Bottom half of a table air pump's case, 20,000 a year. Datum: table, plan centre; y rearward.

- Upper half meets it at z = 28.5: 135 x 115 mm, R27. Four 2.9 x 9.5 screws from below at (±49, ±41), into bosses ending at z = 41.
- Pump Ø27.7 x 62, from x = -58, axis y -20, z 21. Cell Ø18.6 x 68, from x = -54, axis y 24, z 17. Both in 2 mm foam, clamped by 2.9 screws: (-34, -42.75), (-34, 2.75), z 22; (-20, 5.8), (-20, 42.2), z 18.
- Valves 13 x 20 x 15 at (21, -34.5, 15), (37, -34.5, 27), (6.5, 42.5, 15), the last along x; sensor 6 x 11 x 11 at (40.5, 21.5, 15).
- Charging board on z = 25.25, 2.2 screws (58, -7.5), (58, 23.5); USB-C right, y 4.
- Jack 8 x 12 x 7 front, x 0; 10 mm air socket rear, x 33. All three at z = 28.5.
- Valves breathe inside the case. Buzzer above (10.5, -32).
- Four 8 mm feet; falls 0.75 m.

Everything heavy sits in this half, so it is a tray that can be loaded from above. ABS is moulded with 3 mm walls and parted at the seam. The jack, USB and air openings lie half in each shell, so those parts drop in instead of being threaded through holes.

Four ribs each under pump and cell, with the clamps above, squeeze the foam from 2 to 1.4 mm, which holds them without rattle. In a fall along their length, stops 0.5 mm from each end catch them. Notched ribs locate valves and sensor, and webs carry a plug's push from jack and charging board.

The case-screw bosses rise to z = 41. Wells from below bring the heads up to z = 39, so the short screws still get 7.5 mm into the upper half.

A lip 1.4 mm thick and 2 mm high lines up the shells and stops at the openings. Sixteen slots low in the front let the valves breathe, and five small holes let the buzzer out.

The model, in build123d:

```python
"""Lower shell."""

import functools
import math
from build123d import *

DRAFT = 1
SHUT_OFF = 3  # draft where steel shuts on steel
UNIT_L = 135
UNIT_W = 115
UNIT_R = 27
WALL = 3
CORNER_X, CORNER_Y = UNIT_L / 2 - UNIT_R, UNIT_W / 2 - UNIT_R
BOTTOM_Z = 1.2
SEAM_Z = 28.5
BOTTOM_INSET = 4
BOTTOM_R = 5
FLOOR_Z = BOTTOM_Z + WALL
LIP_T, LIP_H = 1.4, 2
VENTS, VENT_W, VENT_PITCH, VENT_X, VENT_TOP, VENT_DEPTH = 8, 2, 4, 12, 13.5, 10
JACK_D, USB_Y, USB_W, USB_H = 5.4, 4, 9.8, 4  # for a USB-C receptacle 8.94 x 3.26
SOCKET_X = 33
SOCKET_D = 10
FLANGE_D = 14
BOSSES = [(x * 49, y * 41) for x in (-1, 1) for y in (-1, 1)]
FEET = [(x * 40, y * 38) for x in (-1, 1) for y in (-1, 1)]
RUBBER_D, RUBBER_T = 8, 2.2
PILOT_D = 2.3
CLEAR_D = 3.2
BOSS_D = 6
RIB = 1.6
SMALL_L = 6.5
SMALL_PILOT = 1.75
SMALL_BOSS = 4.8
BOARD_T = 1.6
CHARGER_X = (47, 66)
CHARGER_Z = SEAM_Z - 1.65 - BOARD_T
CHARGER_SCREWS = ((58, -7.5), (58, 23.5))
USB_TONGUE = 13
BUZZER, SOUND_HOLES, SOUND_HOLE_D, SOUND_R = (10.5, -32), 5, 1.8, 3.2
PUMP_X, PUMP_Y, PUMP_Z = -58, -20, 21
MOTOR_D, MOTOR_L, HEAD_L, NOZZLE_GAP, FOAM_T, FOAM_L = 27.7, 38, 24, 12, 2, 26
SOLENOID_W, SOLENOID_L, SOLENOID_H, SOLENOID_HEAD = 13, 20, 15, 9
SOLENOID_X, SOLENOID_PITCH = 21, 16
SOLENOIDS = [Pos(SOLENOID_X, PUMP_Y, PUMP_Z - NOZZLE_GAP / 2), Pos(SOLENOID_X + SOLENOID_PITCH, PUMP_Y, PUMP_Z + NOZZLE_GAP / 2)]
TEE_HUB, TEE_Y, TEE_PITCH = 3.5, 1.5, math.hypot(SOLENOID_PITCH, NOZZLE_GAP)
LINK_L = TEE_PITCH - 2 * TEE_HUB
BRANCH = Pos(SOLENOID_X, TEE_Y + TEE_PITCH, PUMP_Z - NOZZLE_GAP / 2)  # the tee for vent valve and pressure sensor
VENT = BRANCH * Pos(0, TEE_HUB + LINK_L + SOLENOID_HEAD / 2) * Rot(0, 0, -90)
SENSOR, SENSOR_W, SENSOR_T = BRANCH * Pos(TEE_HUB + LINK_L, 0) * Rot(0, 0, 90), 11, 6
CELL_D, CELL_L, CELL_X, CELL_Y, CELL_Z = 18.6, 68, -54, 24, 17  # 18650 with its protection board
MOUNTS = {"Pump": ((PUMP_X + 24, PUMP_Y, PUMP_Z), MOTOR_D), "Cell": ((CELL_X + CELL_L / 2, CELL_Y, CELL_Z), CELL_D)}
FOAM_SQUEEZE, CRADLES, CRADLE_PITCH = 0.6, 4, 5
CLAMP_LIFT = 1
CLAMP_REACH = 7.5
STOP_L, STOP_Z, END_PLAY = 8, 11, 0.5  # ribs that take a knock along the pump or the cell
JACK_W, JACK_L, JACK_H = 8, 12, 7


def at(place, x=0, y=0, z=0):
    return (place * Pos(x, y, z)).position


def xy(place, x=0, y=0):
    return tuple(at(place, x, y))[:2]


def spun(points, plane=Plane.XZ):
    """The solid that an outline of (radius, length) sweeps about the plane's y axis."""
    with BuildPart(mode=Mode.PRIVATE) as part:
        with BuildSketch(plane):
            Polygon(*points, align=None)
        revolve(axis=Axis(plane.origin, plane.y_dir))
    return part.part


def add_post(centres, diameter, root, tip, mode=Mode.ADD, draft=DRAFT):
    """Round bosses or holes that measure diameter at tip and widen toward root."""
    wide = diameter / 2 + abs(tip - root) * math.tan(math.radians(draft))
    with Locations(*centres):
        add(spun([(0, root), (wide, root), (diameter / 2, tip), (0, tip)]), mode=mode)


def add_rib(centre, length, width, root, tip, mode=Mode.ADD, draft=0.6):
    """A rib that measures length by width at tip and thickens toward root."""
    with BuildSketch(Plane.XY.offset(tip)) as crest:
        with Locations(centre):
            Rectangle(length, width)
    extrude(crest.sketch, amount=root - tip, taper=-draft, mode=mode)


SOCKET = Pos(SOCKET_X, UNIT_W / 2, SEAM_Z)  # on the rear wall, y outward


def pillow(profile):
    """The solid whose edge has this profile of (distance from a corner's centre, height) all round the unit's plan."""
    box = profile.bounding_box()
    with BuildPart(mode=Mode.PRIVATE) as body:
        upright = Plane.XZ * profile
        revolve(Pos(CORNER_X, CORNER_Y) * upright, axis=Axis((CORNER_X, CORNER_Y, 0), (0, 0, 1)), revolution_arc=90)
        extrude(Pos(CORNER_X, 0) * upright, amount=CORNER_Y, dir=(0, 1, 0))
        extrude(Pos(0, CORNER_Y) * Rot(0, 0, 90) * upright, amount=CORNER_X, dir=(1, 0, 0))
        if box.min.X < 1e-6:
            low, high = (v.Y for v in profile.vertices().group_by(Axis.X)[0].sort_by(Axis.Y))
            with Locations((0, 0, low)):
                Box(CORNER_X, CORNER_Y, high - low, align=Align.MIN)
        mirror(about=Plane.YZ)
        mirror(about=Plane.XZ)
    return body.part


@functools.cache
def lower_body(wall=0):
    radius, floor = UNIT_R - wall, BOTTOM_Z + wall
    with BuildSketch(mode=Mode.PRIVATE) as profile:
        with BuildLine():
            Polyline((radius, SEAM_Z), (0, SEAM_Z), (0, floor), (UNIT_R - BOTTOM_INSET - wall * 0.8, floor))
            TangentArc((radius, SEAM_Z), (UNIT_R - BOTTOM_INSET - wall * 0.8, floor), tangent=(-0.03, -1))
        make_face()
        fillet(profile.vertices().group_by(Axis.Y)[0].sort_by(Axis.X)[-1], BOTTOM_R - wall)
    return pillow(profile.sketch.face())


def lip(play=0):
    """The lower shell's lip, or with play its rebate in the upper shell."""
    inner, top = UNIT_R - WALL, SEAM_Z + LIP_H + play
    return pillow(Face(Wire.make_polygon([(inner - 5 * play, SEAM_Z), (inner + LIP_T + play, SEAM_Z), (inner + LIP_T + play - 0.1, top), (inner + 0.05 - 5 * play, top)])))


def vent_slots():
    with BuildPart(mode=Mode.PRIVATE) as slots:
        for side in (-1, 1):
            for k in range(VENTS):
                add_rib((side * (VENT_X + k * VENT_PITCH), -UNIT_W / 2), VENT_W - 0.2, 2 * VENT_DEPTH, 0, VENT_TOP)
    return slots.part


def add_seam_openings():
    """Jack, charging socket and air socket lie half in each shell."""
    with Locations((0, -UNIT_W / 2, SEAM_Z)):
        Cylinder(JACK_D / 2, 2 * WALL + 2, rotation=(90, 0, 0), mode=Mode.SUBTRACT)
    with Locations(SOCKET):
        Cylinder(SOCKET_D / 2 + 0.05, 2 * WALL + 2, rotation=(90, 0, 0), mode=Mode.SUBTRACT)
    with BuildSketch(Plane.YZ.offset(UNIT_L / 2)) as mouth:
        with Locations((USB_Y, SEAM_Z)):
            RectangleRounded(USB_W, USB_H, 1.2)
    extrude(mouth.sketch, amount=WALL + 1, both=True, mode=Mode.SUBTRACT)


def bed_radius(mount):
    return MOUNTS[mount][1] / 2 + FOAM_T - FOAM_SQUEEZE


def clamp_span(mount):
    return bed_radius(mount) + CLAMP_REACH


def clamp_screws(mount):
    x, y, _ = MOUNTS[mount][0]
    return [(x, y + side * clamp_span(mount)) for side in (-1, 1)]


def clamp_seat(mount):
    return MOUNTS[mount][0][2] + CLAMP_LIFT


def add_mount(mount):
    """Cradle ribs under the foam, and a boss on each side for the clamp."""
    (x, y, z), radius, root = MOUNTS[mount][0], bed_radius(mount), FLOOR_Z - 0.5
    for k in range(CRADLES):
        add_rib((x + (k - (CRADLES - 1) / 2) * CRADLE_PITCH, y), RIB - 0.2, 2 * radius + 4, root, z - 4)
    with Locations((x, y, z)):
        Cylinder(radius, FOAM_L, rotation=(0, 90, 0), mode=Mode.SUBTRACT)
    add_post(clamp_screws(mount), BOSS_D, root, clamp_seat(mount), draft=0.6)
    add_post(clamp_screws(mount), PILOT_D - 0.1, clamp_seat(mount), FLOOR_Z, Mode.SUBTRACT, 0.5)


BOSS_Z = 41  # where the shells' bosses meet
HEAD_Z = BOSS_Z - 2  # where the case screws bear
WELL_D = 6.2
JACK = Pos(0, WALL + 0.2 - UNIT_W / 2, SEAM_Z)  # the front of its body


def lower_wells():
    """What the outside of the lower shell is sunk by: screw wells, seats for the feet and sound holes."""
    with BuildPart(mode=Mode.PRIVATE) as wells:
        add_post(BOSSES, WELL_D, 0, HEAD_Z, draft=0.6)
        add_post(BOSSES, CLEAR_D, HEAD_Z, BOSS_Z)
        add_post(FEET, RUBBER_D + 0.6, 0, RUBBER_T, draft=5)
        add_post([xy(Pos(*BUZZER) * Rot(0, 0, 360 * k / SOUND_HOLES), SOUND_R) for k in range(SOUND_HOLES)], SOUND_HOLE_D, 0, FLOOR_Z)
    return wells.part


def lower_webs():
    """End stops for pump and cell, and the webs that lead a plug's push on the jack or the charging board into the wall."""
    root, web, behind = FLOOR_Z - 0.5, RIB - 0.2, JACK.position.Y + JACK_L + 0.15
    with BuildPart(mode=Mode.PRIVATE) as webs:
        for start, length, y in ((PUMP_X, MOTOR_L + HEAD_L, PUMP_Y), (CELL_X, CELL_L, CELL_Y)):
            for x in (start - END_PLAY - STOP_L / 2, start + length + END_PLAY + STOP_L / 2):
                add_rib((x, y), STOP_L, web, root, STOP_Z)
        add_rib((0, behind - JACK_L), web, 2 * JACK_L, root, SEAM_Z - JACK_H / 2)
        add_rib((0, behind + STOP_L / 4), web, STOP_L / 2, root, SEAM_Z - 0.5)
        for x, y in CHARGER_SCREWS:
            add_rib((x + SMALL_BOSS / 2 + STOP_L / 2 - 1, y), STOP_L, web, root, CHARGER_Z - 1.5)
        add(lower_body(WALL - 1), mode=Mode.INTERSECT)
    return webs.part


def cradle(place, width, height):
    """A notched rib from the floor up round a box of that section."""
    with BuildPart(mode=Mode.PRIVATE) as rib:
        add_rib((0, 0), width + 3.4, RIB - 0.2, FLOOR_Z - 0.5 - place.position.Z, 4 - height / 2)
        add_rib((0, 0), width + 0.1, 2 * RIB, height, -height / 2, Mode.SUBTRACT)
    return place * rib.part


@functools.cache
def make_lower_shell():
    root = FLOOR_Z - 0.5
    with BuildPart() as shell:
        add(lower_body())
        add(lower_body(WALL), mode=Mode.SUBTRACT)
        add(lip())
        for x, y, width in ((0, -UNIT_W / 2, JACK_W + 4), (SOCKET_X, UNIT_W / 2, FLANGE_D + 2)):  # the lip stops at each opening
            add_rib((x, y), width, 4 * WALL, SEAM_Z + 2 * LIP_H, SEAM_Z, Mode.SUBTRACT, SHUT_OFF)
        add_rib((UNIT_L / 2, USB_Y), 4 * WALL, USB_TONGUE + 1, SEAM_Z + 2 * LIP_H, SEAM_Z, Mode.SUBTRACT, SHUT_OFF)
        add_rib((CHARGER_X[1] - 2, USB_Y), 4.4, USB_TONGUE + 0.6, SEAM_Z, CHARGER_Z - 0.8, Mode.SUBTRACT, DRAFT)
        add_seam_openings()
        add_post(BOSSES, WELL_D + 3, root, BOSS_Z, draft=0.6)
        for mount in MOUNTS:
            add_mount(mount)
        add(lower_webs())
        add_post(CHARGER_SCREWS, SMALL_BOSS, root, CHARGER_Z, draft=0.6)
        add_post(CHARGER_SCREWS, SMALL_PILOT - 0.05, CHARGER_Z, CHARGER_Z - SMALL_L - 1, Mode.SUBTRACT, 0.5)
        for place in (*SOLENOIDS, VENT):
            for back in (SOLENOID_HEAD / 2 + 4, SOLENOID_HEAD / 2 + SOLENOID_L - 4):
                add(cradle(place * Pos(0, -back), SOLENOID_W, SOLENOID_H))
        for back in (1, SENSOR_T - 1):
            add(cradle(SENSOR * Pos(0, -back), SENSOR_W, SENSOR_W))
        for y in (4, JACK_L - 2):
            add_rib((0, JACK.position.Y + y), JACK_W + 3.4, RIB - 0.2, root, SEAM_Z - 0.5)
        add_rib((0, JACK.position.Y + JACK_L / 2 + 1), JACK_W + 0.1, JACK_L - 2, SEAM_Z, SEAM_Z - JACK_H / 2, Mode.SUBTRACT)
        add(lower_wells(), mode=Mode.SUBTRACT)
        add(vent_slots(), mode=Mode.SUBTRACT)
    return shell.part


result = make_lower_shell()
```
